Backbone of a 78 g camera quadcopter. Datum: floor, midway between the rotors; x forward, y left, z up, in mm.

- Battery, 27.6 wide: slides in from the tail on z 10.3, stops at x 19.55. Its underside has a recess with a 45° front wall ending at x 14.4; release at 7 to 12 N.
- Circuit board, z 5.4 to 6.4: holes at (-14.7, ±10.8), (22.1, ±8.5), (-3, ±11.8).
- Battery header, on the board: x 19.7 to 22.7, 9 wide, up to z 17.9, with blades back to x 15.1. It passes the deck from below.
- Motor leads: pairs of 0.6 mm wires pass the deck at x 9.2 and -9.8, y ±14.9.
- Side frames: 1.4 mm screws at (0, ±23.4), (-7.8, ±23.4), (22.7, ±19.3), (-28.9, ±18.4). Tenons at x 9.3 to 17.2 on z 11.4, and x -17.8 to -9.9 on z 14.7, at the ends of the upper rails; each has a barb that drops 0.8 behind the wall.
- Top cover (canopy): seam climbs from z 11.4 at x 32.8 to z 19.3 at the tail, x -31.3. Posts 3 across stand on the deck at (22.1, ±8.5), for 1.4 mm screws through the board; clips 2.6 wide catch under the deck at x -23.3, y ±15.3.
- Belly plate, z 2 to 3: hooks at x 19.4 and -19, y ±15.4.
- Camera, 8.5 square: x 35 to 37.3, axis z 8.5.
- Tail sockets: USB y 7, microSD y -5.6.
- Falls from 1 m.
- 50,000 yearly.

Everything hangs on this piece, so it has to be light, tough and full of detail. Injection-moulded PC-ABS gives that at 50,000 a year.

A 1 mm deck from z 9.3 to 10.3 separates the battery bay from the board's hold and ties the flanks together. The bay opens upward and the hold downward, so the two mould halves form both. The tenon slots are open at the top for the same reason. The lens hole and the microSD port need slides; the USB port is open downward, so the lower half forms it.

The battery's catch is a tongue cut from the deck, 13.6 mm long, 12 mm wide and 1.1 mm thick. Bending it 0.9 mm takes about 4.4 N, which becomes 8 N of pull over the 45° flank at a friction of 0.3. Strain stays near 1%.

Rails leave the battery 0.15 mm a side. The middle frame screws stand outside the flank, so they get lugs 1.6 mm thick with gussets. Two ledges and a cradle locate the camera.

CAD program (CadQuery, mm):

```python
"""Body."""

import math
import cadquery as cq

WALL = 1.0
DRAFT = math.tan(math.radians(0.6))
SHUT_OFF = math.tan(math.radians(3))  # the lean of faces beside which a mould's halves shut on each other
CORNER_R = WALL / 2  # of the creases inside the chin
PLAY = 0.1
X, Z = cq.Vector(1, 0, 0), cq.Vector(0, 0, 1)
ROTOR_XY = 48.5
ROOT_Y = 19.0
ARMS = {1: dict(root=(14.0, 15.1), corner=(22.7, 19.3), seat=11.4),
        -1: dict(root=(-14.5, 18.0), corner=(-28.9, 18.4), seat=14.7)}
TENON_IN = 2.9
TENON_OUT = 5.0
TENON_BARB = 0.8
TENON_BARB_W = 4.4
BOSS_D, POST_D = 4.5, 3.0
MID_BOSSES = [(0, 23.4), (-7.8, 23.4)]
MID_JOINT = 6.2
MID_TOP = 10.0
LUG_Z, LUG_TOP, WEB_Z = 6.8, 8.4, 4.3
CORNER_JOINT, CORNER_RING, CORNER_TOP = 5.4, 6.6, 9.6
SCREW_PILOT = 1.1
SCREW_CLEAR = 1.6
TIP = (44.2, 0, 15.0)
JOWL, LIP = (32.8, 19.5, 11.4), (42.7, 4.1, 13.2)
TAIL_X = -31.3
HORN_FOOT = (TAIL_X, 18.7, 19.3)
BELLY_Z = 2.0
CHIN, JAW, JAW_BACK, NECK = (41.3, 5.8, 4.2), (33.5, 5.8, BELLY_Z), (27.4, 18.7, BELLY_Z), (26.0, 18.56, BELLY_Z)
CHIN_FACETS = [(LIP, CHIN, (CHIN[0], 0, CHIN[2])), (LIP, JOWL, CHIN), (JOWL, CHIN, JAW_BACK), (CHIN, JAW_BACK, JAW),
               (CHIN, JAW, (JAW[0], 0, BELLY_Z)), (JOWL, JAW_BACK, NECK)]
WAIST_Z, WAIST_Y, BELLY_Y = 6.0, 17.7, 17.3
DECK_Z, DECK_TOP, DECK_END = 9.3, 10.3, 24.8
BAY_Y, HOLD_Y, REBATE_Y = 16.45, 16.0, 16.4
RIB_D, RIB_Y, RIB_FOOT, RIB_X = 2.1, 17.9, 0.8, {1: (10.8, 16.6), -1: (-12.4,)}
AIR_HOLE, AIR_HOLE_D = (32.1, 12.9), 1.2
SIDE_WINDOW = [(-8.4, 20), (-7.6, DECK_TOP), (2.3, DECK_TOP), (5.6, 20)]
LENS_Z, LENS_HOLE = 8.5, 6.2
GUIDES, GUIDE_Y, GUIDE_T, GUIDE_TOP, GUIDE_RAMP = [(TAIL_X + 0.7, -25.0), (-17.1, -12.0), (-7.5, 7.0)], 13.95, 1.3, 12.3, 20
TONGUE_ROOT, TONGUE_TIP, TONGUE_W, TONGUE_T, TONGUE_DROP = 1.0, 14.6, 12.0, 1.1, 0.2
CATCH_W, CATCH_H, CATCH_LAND, CATCH_HOLD, CATCH_LEAD = 2.8, 0.9, 0.5, 45, 35  # its flanks in degrees; it lets go at 7 to 12 N
CLIP_X = -23.3
CLIP_Y = 15.3
CLIP_W = 2.6
CANOPY_POST = (22.1, 8.5)
HOOK_X = (19.4, -19.0)
HOOK_W = 3.0
HOOK_Y = 15.4
BOARD_Z, BOARD_T = 5.4, 1.0
BOARD_TOP = BOARD_Z + BOARD_T
BOARD_BOSS = (-14.7, 10.8)
BOARD_PEG = (-3.0, 11.8)
PEG_D = 1.2
USB_Y, USB_PORT = 7.0, (8.6, 3.4)  # for a Micro USB B plug of 6.85 x 1.8
CARD_Y, CARD_PORT = -5.6, (12.0, 1.5)  # for a microSD card of 11 x 1
CAMERA_X = 35.0
CAMERA_W = 8.5
CAMERA_T = 2.3
BARREL_D = 6.0
CRADLE_X = 33.6
CRADLE_TOP = 11.5
KEEPER_Y, KEEPER_T = 3.55, 1.2
PACK_FRONT = 19.55
CONTACT_Z = 15.7
CONTACT = (4.6, 0.5, 2.4)
HEADER_X = 21.2
HEADER = (3.0, 9.0, 11.5)
LEAD_DROP_Y = 14.9
LEAD_SLOT = (4.0, 3.4)


def block(x0, x1, y0, y1, z0, z1):
    return cq.Workplane(origin=(x0, y0, z0)).box(x1 - x0, y1 - y0, z1 - z0, centered=False)


def oblong(x0, x1, y0, y1):
    return [(x0, y0), (x1, y0), (x1, y1), (x0, y1)]


def whole(half):
    """A symmetric outline from its left half."""
    return [*half, *((x, -y) for x, y in reversed(half))]


def grown(outline, by):
    """The outline with every side moved outward."""
    corners = [cq.Vector(x, y, 0) for x, y in outline]
    sides = list(zip(corners, corners[1:] + corners[:1]))
    turn = math.copysign(1, sum(a.cross(b).z for a, b in sides))
    normals = [(b - a).normalized().cross(Z) * turn for a, b in sides]
    moved = [p + (m + n) * (by / (1 + m.dot(n))) for p, m, n in zip(corners, normals[-1:] + normals, normals)]
    return [(p.x, p.y) for p in moved]


def ruled(*sections):
    wires = [cq.Wire.makePolygon(points, close=True) for points in sections]
    return cq.Workplane(obj=cq.Solid.makeLoft(wires, True))


def tapered(outline, *levels):
    """An outline carried through levels (z, growth)."""
    return ruled(*([(x, y, z) for x, y in grown(outline, by)] for z, by in levels))


def drafted(outline, z0, z1, way=-1):
    """A wall or rib that narrows from z0 to z1, or with way 1 a pocket that widens."""
    return tapered(outline, (z0, 0), (z1, way * DRAFT * (z1 - z0)))


def upright(outline, z0, z1):
    return cq.Workplane("XY", origin=(0, 0, z0)).polyline(outline).close().extrude(z1 - z0)


def across(profile, y0, y1):
    """A profile of (x, z) drawn along y."""
    return cq.Workplane("XZ", origin=(0, y0, 0)).polyline(profile).close().extrude(y0 - y1)


def lengthwise(profile, x0, x1):
    """A profile of (y, z) drawn along x."""
    return cq.Workplane("YZ", origin=(x0, 0, 0)).polyline(profile).close().extrude(x1 - x0)


def turned(at, *rows):
    """A round solid standing at (x, y), from rows of (diameter, z)."""
    profile = [(0, rows[0][1]), *((d / 2, z) for d, z in rows), (0, rows[-1][1])]
    return cq.Workplane("XZ", origin=(at[0], at[1], 0)).polyline(profile).close().revolve(360, (0, 0, 0), (0, 1, 0))


def both(shape):
    return shape.mirror("XZ", union=True)


def beyond(origin, normal):
    """The space in front of a plane."""
    return cq.Workplane(cq.Plane(origin, None, normal)).rect(200, 200).extrude(200)


def faceted(stock, facets, inset):
    """The stock cut along the facets and their mirror images, all set in by inset."""
    for corners in facets:
        a, b, c = (cq.Vector(*corner) for corner in corners)
        normal = (b - a).cross(c - a).normalized()
        normal = normal * math.copysign(1, normal.dot(a - cq.Vector(30, 0, 10)))
        outside = beyond(a - normal * inset, normal)
        stock = stock.cut(outside)
        if abs(normal.y) > 1e-6:
            stock = stock.cut(outside.mirror("XZ"))
    return stock


def rim_z(x):
    """The seam between canopy and body, along the flank."""
    return JOWL[2] + (HORN_FOOT[2] - JOWL[2]) * (JOWL[0] - x) / (JOWL[0] - TAIL_X)


def under_rim():
    seam = [(-70, rim_z(-70)), JOWL[::2], LIP[::2], TIP[::2], (70, TIP[2])]
    return across([*seam, (70, -30), (-70, -30)], -60, 60)


def rail_x(end, y):
    """Where the upper rail, on its way from the motor to the body, passes y."""
    motor_x = end * ROTOR_XY
    return motor_x + (ARMS[end]["root"][0] - motor_x) * (y - ROTOR_XY) / (ROOT_Y - ROTOR_XY)


def tenon_x(end):
    return rail_x(end, WAIST_Y - 0.2)


def tenon_span(end, margin=0.0):
    """The tenon's two ends along x: it reaches further on the side of the barb."""
    return sorted((tenon_x(end) - end * (TENON_IN + margin), tenon_x(end) + end * (TENON_OUT + margin)))


def barb_x(end):
    return tenon_x(end) + end * (TENON_OUT - TENON_BARB_W / 2)


def chin_skin(inset=0.0):
    stock = tapered(oblong(NECK[0] + 1.2 * inset, 55, -25, 25), (BELLY_Z + inset, 0), (20, 0.4))
    return faceted(stock, CHIN_FACETS, inset)


def behind_chin():
    foot = NECK[0] - 0.09
    return across([(-70, WAIST_Z), (foot, WAIST_Z), (foot + SHUT_OFF * (40 - WAIST_Z), 40), (-70, 40)], -60, 60)


def belly_outline(half):
    """The opening for the belly plate; it steps in beside the rear corner bosses."""
    return whole([(TAIL_X + 1.15, half - 1.3), (-26.2, half - 1.3), (-25, half), (JAW_BACK[0] - 0.8, half), (JAW[0] - 1.1, JAW[1] - 0.6)])


def nose_room():
    """The hollow of the chin, with round creases, and its way back to the deck."""
    core = chin_skin(WALL + CORNER_R).solids()
    way_back = drafted(oblong(DECK_END - 1, NECK[0] + 2, -REBATE_Y - 0.05, REBATE_Y + 0.05), BELLY_Z + WALL, 20, 1)
    # Deck and hold end in a leaning plane
    way_back = way_back.cut(beyond((DECK_END, 0, DECK_TOP), (X + Z * SHUT_OFF) * -1))
    return core.shell(CORNER_R).union(core).union(way_back)


def mid_lug():
    (x1, y), (x0, _) = MID_BOSSES
    return [(x0 - 2.4, WAIST_Y - 0.6), (x1 + 2.4, WAIST_Y - 0.6), (x1 + 1.8, y), (x1, y + 1.4), (x0, y + 1.4), (x0 - 1.8, y)]


def tail_ports(reach=-33):
    """The USB socket's mouth stands in the wall, so its port is open downward; the belly plate closes it."""
    ports = (USB_Y, USB_PORT[0], BELLY_Z - 0.5, DECK_Z), (CARD_Y, CARD_PORT[0], BOARD_TOP, BOARD_TOP + CARD_PORT[1])
    return [block(reach, TAIL_X + 1.3, y - w / 2, y + w / 2, z0, z1) for y, w, z0, z1 in ports]


def catch_profile():
    """The battery's catch, in x and z: from the foot of its lead-in, over its top, to the foot of the flank that holds."""
    foot, top = DECK_TOP - TONGUE_DROP, DECK_TOP + CATCH_H
    hold, lead = ((top - foot) / math.tan(math.radians(angle)) for angle in (CATCH_HOLD, CATCH_LEAD))
    return [(TONGUE_TIP - hold - CATCH_LAND - lead, foot), (TONGUE_TIP - hold - CATCH_LAND, top), (TONGUE_TIP - hold, top), (TONGUE_TIP, foot)]


def guide(x0, x1):
    """A rail beside the battery; where it doesn't start from the tail's wall, it starts with a ramp."""
    flare = (GUIDE_T - 0.5) * (x0 > GUIDES[0][0])
    ramp = [(x0, GUIDE_Y + flare), (x0 + flare / math.tan(math.radians(GUIDE_RAMP)), GUIDE_Y)] if flare else [(x0, GUIDE_Y)]
    return drafted([*ramp, (x1, GUIDE_Y), (x1, GUIDE_Y + GUIDE_T), (x0, GUIDE_Y + GUIDE_T)], DECK_TOP - 0.1, GUIDE_TOP)


def lens_hole(reach=45):
    hole = turned((0, 0), (LENS_HOLE, 40.2), (LENS_HOLE, 41.4), (LENS_HOLE + 1.4, 42.8), (LENS_HOLE + 1.4, reach))
    return hole.rotate((0, 0, 0), (0, 1, 0), 90).translate((0, 0, LENS_Z))


plan = oblong(TAIL_X + 0.1, NECK[0] + 1, -WAIST_Y, WAIST_Y)
foot = oblong(TAIL_X + 0.25, NECK[0] + 1, -BELLY_Y, BELLY_Y)
body = (
    ruled([(x, y, BELLY_Z) for x, y in foot], [(x, y, WAIST_Z) for x, y in plan])
    .union(drafted(plan, WAIST_Z, 20))
    .union(chin_skin().cut(behind_chin()))
    .intersect(under_rim())
)

# Round ribs carry the upper rails and stand a little proud of the belly; a sloping pad braces the front pair
for end, arm in ARMS.items():
    rows = (RIB_D - 1.2, RIB_FOOT), (RIB_D - 0.5, RIB_FOOT + 0.25), (RIB_D - 0.15, RIB_FOOT + 0.7), (RIB_D, WAIST_Z), (RIB_D - 0.2, arm["seat"])
    for x in RIB_X[end]:
        body = body.union(both(turned((x, RIB_Y), *rows)))
x0, x1 = MID_BOSSES[0][0] + 2.3, RIB_X[1][0]
pad = tapered(oblong(x0, x1, BAY_Y + 0.3, WAIST_Y + 0.4), (BELLY_Z + 0.7, -0.1), (WAIST_Z, 0), (ARMS[1]["seat"], -0.1))
pad = pad.intersect(across([(x0 - 1, 0), (x1, 0), (x1, ARMS[1]["seat"]), (x0 - 1, LUG_TOP)], 0, 30))
body = body.union(both(pad))

# Lugs and bosses for the side frames' screws
body = body.union(both(upright(mid_lug(), LUG_Z, LUG_TOP)))
for at in MID_BOSSES:
    # A gusset under the lug
    gusset = [(WAIST_Y - 0.6, WEB_Z + 0.3), (WAIST_Y, WEB_Z + 0.3), (at[1] - BOSS_D / 2 + 0.3, MID_JOINT + 0.2), (at[1] - BOSS_D / 2 + 0.3, LUG_Z + 0.1), (WAIST_Y - 0.6, LUG_Z + 0.1)]
    boss = turned(at, (BOSS_D - 0.1, MID_JOINT), (BOSS_D, LUG_Z + 0.5), (BOSS_D - 0.1, MID_TOP - 0.3), (BOSS_D - 0.6, MID_TOP))
    pilot = turned(at, (SCREW_PILOT + 0.4, MID_JOINT), (SCREW_PILOT, MID_JOINT + 0.2), (SCREW_PILOT, MID_TOP - 0.8), (2.3, MID_TOP - 0.8), (2.4, MID_TOP))
    body = body.union(both(lengthwise(gusset, at[0] - 0.6, at[0] + 0.6))).union(both(boss)).cut(both(pilot))
for arm in ARMS.values():
    x, y = at = arm["corner"]
    room = turned(at, (BOSS_D + 0.3, 0), (BOSS_D + 0.2, CORNER_JOINT))
    boss = turned(at, (BOSS_D - 0.1, CORNER_JOINT), (BOSS_D - 0.1, CORNER_RING), (POST_D, CORNER_RING), (POST_D - 0.1, CORNER_TOP - 0.3), (POST_D - 0.6, CORNER_TOP))
    web = drafted(oblong(x - 1.1, x + 1.1, WAIST_Y - 0.6, y), CORNER_RING - 0.5, CORNER_TOP - 0.3)
    pilot = turned(at, (SCREW_PILOT + 0.4, CORNER_JOINT - 0.5), (SCREW_PILOT + 0.4, CORNER_JOINT), (SCREW_PILOT + 0.04, CORNER_JOINT + 0.2), (SCREW_PILOT - 0.04, CORNER_TOP - 0.8))
    body = body.cut(both(room)).union(both(boss)).union(both(web)).cut(both(pilot))

# Battery bay above the deck, the hold for the board below it, and the hollow of the nose
hold = whole([(TAIL_X + 1.15, HOLD_Y - 1.3), (-26, HOLD_Y - 1.3), (-24.8, HOLD_Y), (DECK_END + 0.5, HOLD_Y)])
body = (
    body.cut(drafted(oblong(TAIL_X + 1.25, DECK_END + 1, -BAY_Y, BAY_Y), DECK_TOP, 20, 1))
    .cut(drafted(oblong(TAIL_X - 1, -20, -GUIDE_Y, GUIDE_Y), DECK_TOP, 20, 1))
    .cut(drafted(hold, BELLY_Z + WALL, DECK_Z))
    .cut(nose_room())
    .cut(upright(belly_outline(REBATE_Y), 0, BELLY_Z + WALL))
    .cut(both(across(SIDE_WINDOW, 15, 20)))
)
for end, arm in ARMS.items():
    drop, (long, wide) = rail_x(end, LEAD_DROP_Y), LEAD_SLOT
    body = body.cut(both(drafted(oblong(*tenon_span(end, PLAY), 15, 20), arm["seat"], 20, 1)))
    body = body.cut(both(block(drop - long / 2, drop + long / 2, HOLD_Y - 0.15 - wide, HOLD_Y - 0.15, DECK_Z - 0.1, DECK_TOP + 0.1)))
for x in HOOK_X:
    body = body.cut(both(block(x - HOOK_W / 2 - 0.2, x + HOOK_W / 2 + 0.2, GUIDE_Y, HOOK_Y + 0.05, DECK_Z - 0.1, DECK_TOP + 0.1)))

# Rails guide the battery, and a gusset braces the wall under each rear barb
for span in GUIDES:
    body = body.union(both(guide(*span)))
x = barb_x(-1) + 1
body = body.union(both(drafted(oblong(x - 0.5, x + 0.5, GUIDE_Y + 0.7, BAY_Y + 0.5), DECK_TOP - 0.1, ARMS[-1]["seat"] - TENON_BARB - 0.3)))
body = body.cut(both(block(CLIP_X - CLIP_W / 2 - 0.2, CLIP_X + CLIP_W / 2 + 0.2, CLIP_Y - 1.8, CLIP_Y + 0.03, DECK_Z - 0.1, DECK_TOP + 0.1)))

# A tongue in the deck clicks into the battery
half, top = TONGUE_W / 2, DECK_TOP - TONGUE_DROP
tongue = [(TONGUE_TIP, top), (TONGUE_TIP, top - TONGUE_T), (TONGUE_ROOT - 0.5, top - TONGUE_T), (TONGUE_ROOT - 1.4, DECK_Z), (TONGUE_ROOT - 1.4, top)]
body = (
    body.cut(block(TONGUE_ROOT, TONGUE_TIP + 1, -half - 1, half + 1, DECK_Z - 0.1, DECK_TOP + 0.1))
    .union(across(tongue, -half, half))
    .union(across(catch_profile(), -CATCH_W / 2, CATCH_W / 2))
)

# The battery header stands through the deck against a rib
back = HEADER_X + HEADER[0] / 2 + PLAY
body = body.cut(block(HEADER_X - HEADER[0] / 2 - CONTACT[0] - 0.4, back, -HEADER[1] / 2 - 0.25, HEADER[1] / 2 + 0.25, DECK_Z - 0.1, DECK_TOP + 0.1))
body = body.union(drafted(oblong(back, back + 1.1, -3.5, 3.5), DECK_TOP, CONTACT_Z))

# Bosses and pegs for the board; the front pair has sockets for the canopy's posts and stops the battery
for at in (BOARD_BOSS, CANOPY_POST):
    body = body.union(both(turned(at, (3.2, BOARD_TOP), (3.3, DECK_Z + 0.1))))
socket_d = 2 * (CANOPY_POST[0] - PACK_FRONT)
body = (
    body.union(both(turned(BOARD_PEG, (PEG_D - 0.4, BOARD_Z - 0.3), (PEG_D, BOARD_Z + 0.1), (PEG_D, BOARD_TOP), (2.0, BOARD_TOP), (2.1, DECK_Z + 0.1))))
    .union(both(turned(CANOPY_POST, (socket_d, DECK_TOP - 0.1), (socket_d, DECK_TOP + 2))))
    .cut(both(turned(CANOPY_POST, (SCREW_CLEAR + 0.06, BOARD_TOP), (SCREW_CLEAR, DECK_TOP), (POST_D + 0.15, DECK_TOP), (POST_D + 0.25, DECK_TOP + 2))))
    .cut(both(turned(BOARD_BOSS, (SCREW_PILOT + 0.4, BOARD_TOP), (SCREW_PILOT + 0.04, BOARD_TOP + 0.2), (SCREW_PILOT - 0.04, DECK_TOP))))
)

# Cradle of the nose camera, with two ledges that it stands on
side, face = CAMERA_W / 2 + PLAY, CAMERA_X + CAMERA_T
cradle = drafted(oblong(CRADLE_X - 1.1, 44, -side - 1.15, side + 1.15), BELLY_Z + 0.5, CRADLE_TOP)
pocket = drafted(whole([(CRADLE_X, side), (face, side), (face, BARREL_D / 2 + 0.3), (46, BARREL_D / 2 + 0.3)]), BELLY_Z, CRADLE_TOP + 1, 1)
ledge = block(CRADLE_X - 0.5, face + 0.5, KEEPER_Y - KEEPER_T / 2, side + 0.5, BELLY_Z + 0.5, LENS_Z - CAMERA_W / 2)
body = body.union(cradle.cut(pocket).union(both(ledge)).intersect(chin_skin(WALL / 2)))
for opening in (lens_hole(), turned(AIR_HOLE, (AIR_HOLE_D, 1), (AIR_HOLE_D, 4.5)), *tail_ports()):
    body = body.cut(opening)

result = body
```
